Inside a robot's wrist, one piece has to carry two sets of bearings on the bend axis. Datum: its seat in the wrist housing, outward positive.

- Housing: 45 mm bore, a 57.5 mm recess 6 mm deep round the seat, four M3 threads on a 51.5 mm circle.
- Outside the piece, a 25 x 37 x 7 ball bearing from 9 to 16 mm supports the wrist in the forearm.
- Inside it, a shaft turns at up to 4,100 rpm in two 8 x 16 x 5 bearings, from −2 to 3 mm and from 11 to 16 mm.
- A gear's hub ends at −3 mm. A pulley begins at 21.5 mm. The forearm's fixed prong begins at 8 mm, round a 58 mm opening.

The outer bearing carries up to 1,000 N. The shaft feeds a gear pair, so both sets must run true to each other. Grease inside, oil mist outside.

Both sets of bearings share one axis, so I put all their seats on one turned piece and grind the outer one true to the bore. C45 takes the outer seat's grinding, to 25.015 mm, a light press for the inner ring.

The bearings fix most diameters. Between the 25 mm seat and the 16.03 mm bore there is 4.5 mm of wall. 1,000 N at 8.5 mm from the flange puts only about 4 MPa of bending on the 28 mm shoulder.

The small bearings' outer rings are set in retaining compound, and a 14 mm lip at the outer end stops the first of them at 16 mm. The bore is open toward the gear, so shaft and bearings go in from there.

A 44.96 mm spigot, 2.5 mm long, centres the piece and stays 0.5 mm short of the gear's hub. The flange is 57 mm across and 4 mm thick. With 3 mm screw heads on it the stack ends at 7 mm, 1 mm before the prong.

The part in FreeCAD (millimetres):

```python
"""Wrist trunnion. Carries the J5 support bearing outside and the J6 cross shaft inside."""

import math

import FreeCAD as App
import Part
from FreeCAD import Vector

LEAD = 0.5  # lead-in of seats and spigots
PLAY = 0.04  # of a pilot in its seat
PRESS = {25: 0.015, 50: 0.02, 120: 0.025}  # of a ground seat in a bearing of that bore
BOND = 0.03  # play of a ring that is set in retaining compound
CLEAR = {3: 3.4, 4: 4.5, 5: 5.5, 6: 6.6, 8: 9, 10: 11}


def circle(z, pcd, count):
    start = 180 / count
    angles = [math.radians(start + 360 * k / count) for k in range(count)]
    return [Vector(pcd / 2 * math.cos(a), pcd / 2 * math.sin(a), z) for a in angles]


PRONG_IN = 35
BEARING_J5, BEARING_CROSS = (25, 37, 7), (8, 16, 5)  # 6805 and 688
WRIST_BORE_D = 45
CARTRIDGE, CARTRIDGE_Y = (57, 4, 51.5), 27  # flange, its thickness, screw circle
CROSS_BEARINGS_Y = (25, 38)


def turned(profile):
    """Revolves (radius, z) points about the z axis."""
    points = [Vector(r, 0, z) for r, z in profile]
    face = Part.Face(Part.makePolygon(points + points[:1]))
    return face.revolve(Vector(0, 0, 0), Vector(0, 0, 1), 360)


SUPPORT_BEARING_Y = PRONG_IN + 1
CARTRIDGE_END = SUPPORT_BEARING_Y + BEARING_J5[2] + 2 - CARTRIDGE_Y


def chamfered(points, *corners_to_break, by=LEAD):
    """A (radius, z) outline with the corners of these numbers broken."""
    out = []
    for k, point in enumerate(points):
        if k in corners_to_break:
            for other in (points[k - 1], points[(k + 1) % len(points)]):
                share = by / math.dist(point, other)
                out.append(tuple(a + (b - a) * share for a, b in zip(point, other)))
        else:
            out.append(point)
    return out


def seat_d(bearing):
    return bearing[0] + PRESS[bearing[0]]


CROSS_LIP_Z = CROSS_BEARINGS_Y[1] + BEARING_CROSS[2] - CARTRIDGE_Y
CROSS_SEAT_R = (BEARING_CROSS[1] + BOND) / 2
CARTRIDGE_PROFILE = chamfered([(CROSS_SEAT_R, -2.5), ((WRIST_BORE_D - PLAY) / 2, -2.5), ((WRIST_BORE_D - PLAY) / 2, 0), (CARTRIDGE[0] / 2, 0),
                               (CARTRIDGE[0] / 2, CARTRIDGE[1]), (BEARING_J5[0] / 2 + 1.5, CARTRIDGE[1]), (BEARING_J5[0] / 2 + 1.5, SUPPORT_BEARING_Y - CARTRIDGE_Y),
                               (seat_d(BEARING_J5) / 2, SUPPORT_BEARING_Y - CARTRIDGE_Y), (seat_d(BEARING_J5) / 2, CARTRIDGE_END),
                               (BEARING_CROSS[1] / 2 - 1, CARTRIDGE_END), (BEARING_CROSS[1] / 2 - 1, CROSS_LIP_Z), (CROSS_SEAT_R, CROSS_LIP_Z)], 0, 1, 8)
CARTRIDGE_HOLES = [Part.makeCylinder(CLEAR[3] / 2, CARTRIDGE[1] + 2, seat)
                   for seat in circle(-1, CARTRIDGE[2], 4)]

result = turned(CARTRIDGE_PROFILE).cut(CARTRIDGE_HOLES)
Part.show(result)
```
